This shaft drives both legs of a small solar walking toy. Distances are from its middle, positive to the left.
- It turns at up to 37 rpm in two plastic bearings of 2.08 mm bore, one at each side; the left one begins at 7.7 mm.
- A plastic output gear, from 5.1 to 7.6 mm, is pressed on at the factory and must neither slip nor creep along. A recess in its right face, 3.45 mm across, reaches to 5.55 mm; from there on its bore is 2.175 mm.
- A loose gear, bore 2.08 mm, spins on the shaft between 0 and 4.9 mm and needs a stop at its left end.
- A plastic wheel with a crank pin goes on each end by hand, over the stretch from 10.9 to 14.3 mm. The two pins must stand exactly half a turn apart.
- Stalled torque is 9 mN m, and one wheel may take all of it.
- 200,000 a year, at toy prices.

At 200,000 a year I crop the shaft from wire and head it, since turning would waste time and metal. The material is C10C steel, plated afterwards.

The body is 2 mm across and 28.6 mm long. One blow upsets a flange of 3.2 x 0.6 mm and, next to it, a seat of 2.2 mm for the output gear. The flange does two jobs: the gear is pressed down to it, and its other face stops the loose gear with 0.05 mm of play. The seat is knurled, because a smooth one would rely on the plastic's grip alone.

The ends are hexagons of 1.7 mm across flats, in line with each other, so they set the wheels' angle in steps of 60°. One step puts the pins exactly opposite, but nothing bars the other five: whoever fits the second wheel must choose the right one. Their corners measure 1.96 mm, so they come out of the 2 mm wire and still pass through the bearings. At 9 mN m the hexagon sees about 10 MPa in torsion.

The model, in CadQuery:

```python
"""Output shaft. Its hexagonal ends clock the two cranks. The gear's seat is knurled; drawn plain"""

from math import cos, pi
import cadquery as cq

LEAD = 0.3  # lead-in chamfer
SHAFT = 2
HEX, HEX_X = 1.7, 10.7  # across the flats of the output shaft's ends, and where they begin
GEAR_SEAT, FLANGE = 2.2, (3.2, 0.6)  # the output gear's knurled seat, and the flange that it stops on
OUTPUT_LENGTH = 28.6
GEAR_FACE, PINION_FACE = 1.2, 3.5
FIRST_X = 0.2
OUTPUT_X = 5.1
OUTPUT_HUB = 2.5
END_PLAY = 0.05
FLANGE_X = FIRST_X + GEAR_FACE + PINION_FACE + END_PLAY


def shaft_profile():
    """The output shaft before its ends are made hexagonal, as corners (radius, level)."""
    r, half, face, end = SHAFT / 2, OUTPUT_LENGTH / 2, FLANGE_X + FLANGE[1], OUTPUT_X + OUTPUT_HUB
    return [(0, -half), (r - LEAD, -half), (r, LEAD - half), (r, FLANGE_X), (FLANGE[0] / 2, FLANGE_X), (FLANGE[0] / 2, face), (GEAR_SEAT / 2, face),
            (GEAR_SEAT / 2, end - LEAD), (r, end), (r, half - LEAD), (r - LEAD, half), (0, half)]


flats = (
    cq.Workplane("XY", origin=(0, 0, HEX_X))
    .circle(SHAFT)
    .polygon(6, HEX / cos(pi / 6))
    .extrude(OUTPUT_LENGTH / 2)
)
part = (
    cq.Workplane("XZ")
    .polyline(shaft_profile())
    .close()
    .revolve(360, (0, 0), (0, 1))
    .cut(flats)
    .cut(flats.mirror("XY"))
)

result = part
```
